When a toy vacuum is switched off, its dirt must not fall back out through the air inlet. This part closes that inlet and opens by the air stream alone.
- Inlet: an upright chimney with a level top; the opening is 50.6 mm along x and 6.4 mm along y, with its centre as the datum.
- Beside it, at the same level, is a ledge 1.2 mm thick with three 2 mm holes at y -7.5, x -20, 0 and 20. It is open below.
- Free height above: 13 mm.
- The air must open it with 40 Pa at most, far enough for paper scraps to pass. It closes when the air stops.
- Dust and fluff; no glue near the air path.
- 100,000 a year, one in each toy.

Forty pascals on this opening is only 40 x 324 mm² = 13 mN, so the part must be light and bend with almost no force. Silicone does that and stays soft.

The plate is 52.6 x 7.9 mm and 0.6 mm thick, and overlaps the opening by 0.5 to 1 mm. It weighs about 0.29 g, which takes some 9 Pa to lift. A hinge along the full width would add too much, so two strips carry it, each 2.2 mm wide, 2 mm long and 0.5 mm thick. I estimate 25 Pa in all, to be tested. At 50 degrees the free edge is about 7 mm up, well inside the room above.

A thicker root strip, 1.2 mm, lies on the ledge. Three studs with 2.8 mm barbs button it into the holes, without glue. The barbs are undercuts, but cured silicone stretches out of the mould, so they need no slides.

CAD program (FreeCAD, mm):

```python
"""Flap. Soft silicone on two narrow hinges: about 25 Pa lift it, and it falls shut when the fan stops. Three barbed studs button it to the bin's ledge.
The datum, the centre of the inlet's opening, lies at (0, -4.5, 32) here."""

import math

import FreeCAD as App
import Part
from FreeCAD import Vector

DRAFT = 1
INLET_Y = -4.5
INLET_L = 50
INLET_W = 6
CHIMNEY_Z = 32
BIN_WALL = 1.2
FLAP_Y = -12
FLAP_ROOT = 3.6
FLAP_HINGE = 2
FLAP_T = 0.6
STUD_XS = (-20, 0, 20)
STUD_D = 2


def turned(points, at=(0, 0)):
    """Revolves a section of (radius, z) about the upright axis through at."""
    corners = [Vector(at[0] + radius, at[1], z) for radius, z in points]
    face = Part.Face(Part.makePolygon(corners + corners[:1]))
    return face.revolve(Vector(*at, 0), Vector(0, 0, 1), 360)


def drafted(length, width, wide, narrow, corner=0, at=(0, 0), draft=DRAFT):
    """Extrudes a plan from the height wide to the height narrow, where its draft has made it smaller."""
    inset = abs(narrow - wide) * math.tan(math.radians(draft))
    return Part.makeLoft([
        plan(length, width, wide, corner, at),
        plan(length - 2 * inset, width - 2 * inset, narrow, corner - inset if corner else 0, at),
    ], True, True)


def plan(length, width, z, corner=0, at=(0, 0)):
    x0, x1 = at[0] - length / 2, at[0] + length / 2
    y0, y1 = at[1] - width / 2, at[1] + width / 2
    if not corner:
        return Part.makePolygon([Vector(x, y, z) for x, y in ((x0, y0), (x1, y0), (x1, y1), (x0, y1), (x0, y0))])
    c, up = corner, Vector(0, 0, 1)
    return Part.Wire([
        Part.makeLine(Vector(x0 + c, y0, z), Vector(x1 - c, y0, z)),
        Part.makeCircle(c, Vector(x1 - c, y0 + c, z), up, 270, 360),
        Part.makeLine(Vector(x1, y0 + c, z), Vector(x1, y1 - c, z)),
        Part.makeCircle(c, Vector(x1 - c, y1 - c, z), up, 0, 90),
        Part.makeLine(Vector(x1 - c, y1, z), Vector(x0 + c, y1, z)),
        Part.makeCircle(c, Vector(x0 + c, y1 - c, z), up, 90, 180),
        Part.makeLine(Vector(x0, y1 - c, z), Vector(x0, y0 + c, z)),
        Part.makeCircle(c, Vector(x0 + c, y0 + c, z), up, 180, 270),
    ])


root, back, half = FLAP_Y + FLAP_ROOT / 2, INLET_Y + INLET_W / 2 + 1.2, INLET_L / 2 + 1.3
r, under = STUD_D / 2, CHIMNEY_Z - BIN_WALL
flap = drafted(2 * STUD_XS[-1] + 5, FLAP_ROOT, CHIMNEY_Z, CHIMNEY_Z + 1.2, 1, (0, FLAP_Y))
parts = [drafted(2 * half, back - root - FLAP_HINGE, CHIMNEY_Z, CHIMNEY_Z + FLAP_T, 1, (0, (root + FLAP_HINGE + back) / 2))]
for side in (1, -1):
    parts.append(drafted(2.2, FLAP_HINGE + 1, CHIMNEY_Z, CHIMNEY_Z + 0.5, at=(side * INLET_L / 4, root + FLAP_HINGE / 2)))
for x in STUD_XS:
    parts.append(turned([(0, CHIMNEY_Z), (r, CHIMNEY_Z), (r, under), (r + 0.4, under), (r + 0.4, under - 0.3), (r - 0.3, under - 1.8), (0, under - 1.8)], (x, FLAP_Y)))

result = flap.multiFuse(parts).removeSplitter()
Part.show(result)
```
